Twenty times a year we need the level platform that carries a guided air cylinder (40 N laden, tipping with 13 N·m) and, on its right end, an upright which a jammed part can push outward with 141 N, 99 mm above the platform's underside. Take the left end, centreline and underside as datum: a 12 mm thick plate supports the front edge from below, with M5 threads at 20, 112.5 and 205 mm and 4 mm dowels standing 6 mm up at 45 and 180, all 41 mm in front of the centreline; the cylinder comes down on a loose packer with M4 screws at 26 and 205, 13.5 mm either side, and 4 mm dowels at 92 and 182, 13.5 mm behind. The upright is 94 mm wide and meets the end at 225 mm, with M5 screws 30 mm and dowels 20 mm either side of centre, 5 mm up.

The cylinder hardly strains it: 20 + 13,000 / 179 = 93 N at the left screws, on average 35 mm behind the plate, stresses a strip 50 mm wide by 3,300 / 833 = 4 MPa. The end face sets the thickness. At 10 mm, an M5 thread leaves 2.5 mm above and below, and a dowel 3 mm. The push pries the upright about its lower edge, with roughly 141 × 99 / 5 = 2,790 N on two screws, so their threads go 12 mm deep.

I mill it from 6061-T6 plate, 225 x 94 x 10 mm, and anodise it with the reamed holes masked. The front screws sit in 5.5 mm counterbores, which sink their heads 0.5 mm below the surface. The plate's first dowel enters a round hole and the second a slot, so small errors in pitch do not jam. The dowels for the cylinder and the upright are pressed into this part, and the cylinder's M4 threads go right through.

CAD program (CadQuery, mm):

```python
"""Shelf."""

import cadquery as cq

G18 = 9.728  # ISO 228 G1/8
PITCH = {2: 0.4, 3: 0.5, 4: 0.7, 5: 0.8, 6: 1, 8: 1, G18: 0.907}  # M8 is the fine thread of sensors and plugs
TAP_DRILL = {2: 1.6, 3: 2.5, 4: 3.3, 5: 4.2, 6: 5, 8: 7, G18: 8.8}
CLEARANCE = {2: 2.2, 3: 3.4, 4: 4.5, 5: 5.5, 6: 6.6, 8: 9}  # ISO 273
COUNTERBORE = {3: 6, 4: 8, 5: 9.5}  # for ISO 4762
RUN_OUT = 3  # pitches of core hole under a blind thread
DOWEL_DEPTH, DOWEL_DRILL, REAMER_GAP = 7, 3.8, 0.5
DOWEL_TIGHT, DOWEL_FREE = 3.98, 4.02  # reamed holes: pressed in one piece, sliding in the other
DOWEL_SLOT_W, DOWEL_SLOT_L = 4.04, 5.5  # the second dowel of a pair only clocks
WIDTH = 94  # shelf and upright
FRONT = -WIDTH / 2
PLATE_T = 12
SHELF_L, SHELF_T = 225, 10
SHELF_SCREW_Y = FRONT + PLATE_T / 2
SHELF_SCREW_X = [SHELF_L / 2 + i * 92.5 for i in (-1, 0, 1)]
SHELF_DOWEL_X = [45, 180]
SHELF_COUNTERBORE = 5.5
BODY_X = 2
FIXING_Y = [-13.5, 13.5]
FIXING_X = [24, 60, 203]
BODY_SCREWS = [(x, y) for x in FIXING_X[::2] for y in FIXING_Y]  # the middle pair stays empty
BODY_DOWELS = [(90, FIXING_Y[1]), (180, FIXING_Y[1])]
UPRIGHT_SCREW_Y = [-30, 30]
UPRIGHT_DOWEL_Y, UPRIGHT_THREAD = [-20, 20], 12


def core_depth(size, depth):
    return depth + RUN_OUT * PITCH[size]


bottom = cq.Workplane("XY")
top = cq.Workplane("XY", origin=(0, 0, SHELF_T))
end = cq.Workplane("YZ", origin=(SHELF_L, 0, SHELF_T / 2))

shelf = (
    cq.Workplane("XY")
    .box(SHELF_L, WIDTH, SHELF_T, centered=(False, True, False))
    .copyWorkplane(top)
    .pushPoints([(x, SHELF_SCREW_Y) for x in SHELF_SCREW_X])
    .cboreHole(CLEARANCE[5], COUNTERBORE[5], SHELF_COUNTERBORE, SHELF_T)
)

# dowel hole and slot in the underside
shelf = (
    shelf.copyWorkplane(bottom)
    .pushPoints([(SHELF_DOWEL_X[0], SHELF_SCREW_Y)])
    .circle(DOWEL_FREE / 2)
    .cutBlind(DOWEL_DEPTH)
    .copyWorkplane(bottom)
    .pushPoints([(SHELF_DOWEL_X[0], SHELF_SCREW_Y)])
    .circle(DOWEL_DRILL / 2)
    .cutBlind(DOWEL_DEPTH + REAMER_GAP)
    .copyWorkplane(bottom)
    .pushPoints([(SHELF_DOWEL_X[1], SHELF_SCREW_Y)])
    .slot2D(DOWEL_SLOT_L, DOWEL_SLOT_W)
    .cutBlind(DOWEL_DEPTH)
)

# threads and dowels of the body
shelf = (
    shelf.copyWorkplane(top)
    .pushPoints([(BODY_X + x, y) for x, y in BODY_SCREWS])
    .hole(4, SHELF_T)
    .copyWorkplane(top)
    .pushPoints([(BODY_X + x, y) for x, y in BODY_DOWELS])
    .hole(DOWEL_TIGHT, SHELF_T)
)

# threads and dowels of the upright
shelf = (
    shelf.copyWorkplane(end)
    .pushPoints([(y, 0) for y in UPRIGHT_SCREW_Y])
    .cboreHole(TAP_DRILL[5], 5, UPRIGHT_THREAD, core_depth(5, UPRIGHT_THREAD))
    .copyWorkplane(end)
    .pushPoints([(y, 0) for y in UPRIGHT_DOWEL_Y])
    .cboreHole(DOWEL_DRILL, DOWEL_TIGHT, DOWEL_DEPTH, DOWEL_DEPTH + REAMER_GAP)
)

result = shelf
```
